- Floor of a spray drone's rear bay. It ties the frame together from below. Datum: the drone's middle, x aft, y to the right, in mm.
- Beams above, |y| 140 to 200: M5 threads at x 156 and 176, |y| 145; at x 166, 180 and 194, |y| 195.
- Bulkhead: M4 threads at x 178, |y| 82 and 120. End walls: x 291, |y| 51 and 141.
- Arm clamps, M5 through bolts: x 282 and 304, |y| 24.5; also 22 × 49 patterns centred on (227.1, ±168.6), the 22 running outward at 70° to x.
- Circuit board standoffs, M3: x 197 and 245, |y| 49. Aerial stud, 6.35 thick: (270, −128).
- Room: battery up to x 165; cover from x 301, or x 320 within |y| 45.
- Each side arm brings 170 N m to its clamp, shared with a plate 52 higher.
- Spray and wash water. 300 a year.

Everything that this plate joins lies on one plane, so a flat sheet does the job. I cut it by laser from 6061-T6, which needs no tool at 300 a year, and anodise it against the spray.

The side arm's 170 N m, over the 52 mm between the middles of the two plates, pulls this one outward with 3.3 kN as the arm lifts, and pushes the upper one inward as hard. If the four M5 bolts carried that by bearing alone, 2 mm of sheet would see 3,300 / (4 × 5 × 2) = 82 MPa. So 2 mm is enough.

Between the beams the edge stops at x 172, 7 mm short of the battery. Under the beams two tabs run on to x 148, which leaves 8 mm from the edge to the first screw's centre. The aft edge follows the cover at x 297, with a nose to x 314 round the end arm's clamp.

All holes are plain clearance holes: 5.5 for M5, 4.5 for M4, 3.4 for M3 and 6.6 for the aerial.

The part in CadQuery (millimetres):

```python
"""Rear floor plate. It is drawn at the nose, with the front arms' clamps; on the drone it is turned half round, so that its x points aft and its y to the right."""

import cadquery as cq

SIDES = (1, -1)
CLEAR = {3: 3.4, 4: 4.5, 5: 5.5, 10: 10.5}
END_ROTOR_X = 800
END_REACH = 397  # fold pin to rotor axis
SIDE_ROTOR = (497, 910)
SIDE_REACH = 679
SIDE_HEADING = 70
BEAM_W = 60
BEAM_Y = 170
BEAM_LAND = (10, 10)  # corner lands that take the screws
BEAM_IN, BEAM_OUT = BEAM_Y - BEAM_W / 2, BEAM_Y + BEAM_W / 2
LAND_Y = (BEAM_IN + BEAM_LAND[0] / 2, BEAM_OUT - BEAM_LAND[0] / 2)
PLATE_T = 2
BAY_X = 172  # where the bays begin
PLATE_OUTLINE = [(BAY_X, BEAM_IN, 3), (148, BEAM_IN, 2), (148, BEAM_OUT, 2), (212, BEAM_OUT, 10), (286, 173, 10), (297, 158, 10), (297, 52, 6), (314, 38, 6)]
PLATE_SCREWS = [(156, LAND_Y[0]), (176, LAND_Y[0]), (166, LAND_Y[1]), (180, LAND_Y[1]), (194, LAND_Y[1])]  # M5: they grip 5 kN, and full thrust asks 2.6
BULKHEAD_X, BULKHEAD_SCREWS = 178, (-120, -82, 82, 120)
WALL_AT = (291, 96)
WALL_PITCH = 90
CLAMP_X = -110
CLAMP_BOLTS = (11, 24.5)
BUS_X = 221
BUS_SCREWS = (24, 49)
AERIAL_AT = (270, 128)
SMA = (6.35, 0.706)


def corners(x, y):
    return [(a * x, b * y) for a in SIDES for b in SIDES]


def both_sides(half):
    """A half outline on +y, closed by its mirror image."""
    return [*half, *[(x, -y, r) for x, y, r in reversed(half)]]


def level(rotor, heading, reach):
    """An arm's frame in plan, level at the pin."""
    return cq.Location((*rotor, 0), (0, 0, 1), heading) * cq.Location((-reach, 0, 0))


FRONT_ARMS = [
    level((END_ROTOR_X, 0), 0, END_REACH),
    level(SIDE_ROTOR, SIDE_HEADING, SIDE_REACH),
    level((SIDE_ROTOR[0], -SIDE_ROTOR[1]), -SIDE_HEADING, SIDE_REACH),
]
CLAMP_POINTS = [(arm * cq.Location((CLAMP_X + x, y, 0))).toTuple()[0][:2] for arm in FRONT_ARMS for x, y in corners(*CLAMP_BOLTS)]
BEAM_POINTS = [(x, side * y) for x, y in PLATE_SCREWS for side in SIDES]
BAY_SCREWS = [*[(BULKHEAD_X, y) for y in BULKHEAD_SCREWS], *[(WALL_AT[0], side * WALL_AT[1] + end * WALL_PITCH / 2) for side in SIDES for end in SIDES]]
BUS_POINTS = [(BUS_X + x, y) for x, y in corners(*BUS_SCREWS)]
AERIAL_POINTS = [(AERIAL_AT[0], side * AERIAL_AT[1]) for side in SIDES]  # in the front bay, in the rear one


def bay_plate(holes):
    points = both_sides(PLATE_OUTLINE)
    plate = cq.Workplane("XY").polyline([p[:2] for p in points]).close().extrude(PLATE_T)
    for x, y, radius in points:
        plate = plate.edges("|Z").edges(cq.selectors.NearestToPointSelector((x, y, PLATE_T / 2))).fillet(radius)
    for d, places in [(CLEAR[4], BAY_SCREWS), (CLEAR[5], BEAM_POINTS + CLAMP_POINTS), *holes]:
        plate = plate.faces(">Z").workplane(origin=(0, 0, PLATE_T)).pushPoints(places).hole(d)
    return plate


def make_rear_floor_plate():
    return bay_plate([(CLEAR[3], BUS_POINTS), (SMA[0] + 0.25, AERIAL_POINTS[1:])])


result = make_rear_floor_plate()
```
